We need the rocker that joins a drive wheel to a rear castor, one on each side of the robot. 600 a year, indoors, some floor water.

Origin on the floor under the wheel's axle, y backward. The fixed axle is 15 mm with two flats 12 apart, centre 70 high, and offers 30 mm of length. The rocker turns on a 16 mm cross shaft at y 85, height 60, with 30.6 mm between its thrust faces; the axle's shoulder stands 1.3 mm inside the outer one. The castor's mounting pad has its top at height 95, with M6 threads at y 155 and 185.

The chassis plate lies between heights 87 and 95, and is notched from y -32 to 34; above the rocker it ends at y 100. The wheel may fall 8° and rise 7°, ending on 3 mm rubber pads 24 mm across: on the plate at y -46, under it at y 48. Loads are 190 N on the shaft, 105 N at the tyre, 41 mm outboard of the rocker's middle, and 13.5 N m of motor reaction at the axle.

The axle and the shaft must stay parallel, or the robot pulls to one side, so both seats are machined in one block of 6061 aluminium, 28 mm wide.

The axle sits by its flats in a downward-open channel, 15.05 mm wide and 11.5 mm deep. The 12 mm axle therefore stands 0.5 mm proud, and a cap on two M6 screws pinches it; the flats take the motor's reaction. The pivot is an 18 mm bore for two polymer bushes with 1 mm collars. The outer one sees (95 + 105 × 41/17)/(11 × 16) = 2 MPa.

The beam runs under the chassis plate and rises behind it to an 18 mm thick arm over the castor's pad. In front, the head passes up through the notch and overhangs the plate. The two stop faces are cut at 8° and 7°, so that they land flat on their rubber pads.

The profile is symmetrical across its width, so one piece fits both sides.

The model, in CadQuery:

```python
"""Wheel carriage. The rocker, the same for both sides; its origin lies on the floor under the axle."""

import math

import cadquery as cq

WHEEL_D = 140
AXLE_Z = WHEEL_D / 2
AXLE_D = 15
AXLE_FLATS = 12
CARRIAGE_X, CARRIAGE_W, PIVOT_Y, PIVOT_Z = 129, 28, 85, 60
DROOP, BUMP = 8, 7
BUSH_D = 18
STOP_WASHER, DROOP_Y, BUMP_Y = (24, 6.5, 3), -46, 48  # rubber stops, on the base plate and under it
CLAMP_L = 44
CLAMP_GAP = 0.5
CLAMP_SCREW = 15
CHANNEL_W = AXLE_D + 0.05
LEAD_IN = 0.4
ARM_H, PAD_SCREW = 18, 15
REAR_CASTOR = (CARRIAGE_X, 170)
CASTOR_PLATE = (68, 52)
BASE_Z = 87
BASE_T = 8
BASE_TOP = BASE_Z + BASE_T
CLEAR = {3: 3.4, 4: 4.5, 5: 5.5, 6: 6.6, 8: 9}
PITCH = {3: 0.5, 4: 0.7, 5: 0.8, 6: 1, 8: 1.25}


def tap(d, places, depth, z):
    """Blind threads going up from z, each with three pitches of tap drill above it."""
    plane = cq.Workplane("XY", origin=(0, 0, z))
    thread = plane.pushPoints(places).circle(d / 2).extrude(depth)
    drilled = plane.pushPoints(places).circle((d - PITCH[d]) / 2).extrude(depth + 3 * PITCH[d])
    return thread.union(drilled)


CLAMP_Z, CLAMP_THREAD, ARM_TOP, HEAD_TOP, PIVOT_R = AXLE_Z + CLAMP_GAP - AXLE_FLATS / 2, 14, BASE_TOP + ARM_H, 128, 16
PAD_SCREWS = [REAR_CASTOR[1] + y for y in (-PAD_SCREW, PAD_SCREW)]


def rocked(y, z, angle):
    """The point of the carriage that comes to y, z when its wheel has risen by the angle."""
    a = math.radians(angle)
    dy, dz = y - PIVOT_Y, z - PIVOT_Z
    return PIVOT_Y + dy * math.cos(a) - dz * math.sin(a), PIVOT_Z + dy * math.sin(a) + dz * math.cos(a)


def carriage_body():
    """Drawn in y and z. The beam runs under the base plate, from the axle past the pivot, and rises behind it to the castor.
    The head overhangs the plate in front. Head and beam each meet their rubber stop flat."""
    pad = [REAR_CASTOR[1] + end * CASTOR_PLATE[1] / 2 for end in (-1, 1)]
    bump = [rocked(BUMP_Y + y, BASE_Z - STOP_WASHER[2], BUMP) for y in (14, -18)]
    droop = [rocked(DROOP_Y + y, BASE_TOP + STOP_WASHER[2], -DROOP) for y in (-17, 18)]
    knee = (PIVOT_Y + 5, PIVOT_Z - 20)
    outline = [
        (-CLAMP_L / 2, CLAMP_Z), (CLAMP_L / 2 + 6, CLAMP_Z), knee,
        (pad[0] - 5, BASE_TOP), (pad[1] + 4, BASE_TOP), (pad[1] + 4, ARM_TOP), (pad[0] - 12, ARM_TOP),
        (PIVOT_Y + 17, PIVOT_Z + 19), *bump, (-8, HEAD_TOP), (droop[0][0], HEAD_TOP), *droop,
    ]
    return (
        cq.Workplane("YZ", origin=(-CARRIAGE_W / 2, 0, 0))
        .polyline(outline).close()
        .extrude(CARRIAGE_W)
        .edges("|X")
        .filter(lambda e: e.Center().y > droop[0][0] + 1 and e.Center().z > AXLE_Z)
        .fillet(6)
        .edges("|X and <Z").fillet(PIVOT_R)
        .edges("|X and <Y").fillet(3)
    )


carriage = carriage_body()

# takes the axle by its flats
carriage = carriage.cut(
    cq.Workplane("XY", origin=(0, 0, AXLE_Z - AXLE_FLATS / 2))
    .box(CARRIAGE_W, CHANNEL_W, AXLE_FLATS, centered=(True, True, False))
)
carriage = carriage.cut(tap(6, [(0, -CLAMP_SCREW), (0, CLAMP_SCREW)], CLAMP_THREAD, CLAMP_Z))

# H7, for the flanged bushes
for side in (">X", "<X"):
    carriage = (
        carriage.faces(side).workplane(origin=(0, PIVOT_Y, PIVOT_Z))
        .cskHole(BUSH_D, BUSH_D + 2 * LEAD_IN, 90)
    )

carriage = carriage.cut(
    cq.Workplane("XY", origin=(0, 0, ARM_TOP))
    .pushPoints([(0, y) for y in PAD_SCREWS])
    .circle(CLEAR[6] / 2)
    .extrude(-ARM_H)
)

result = carriage
```
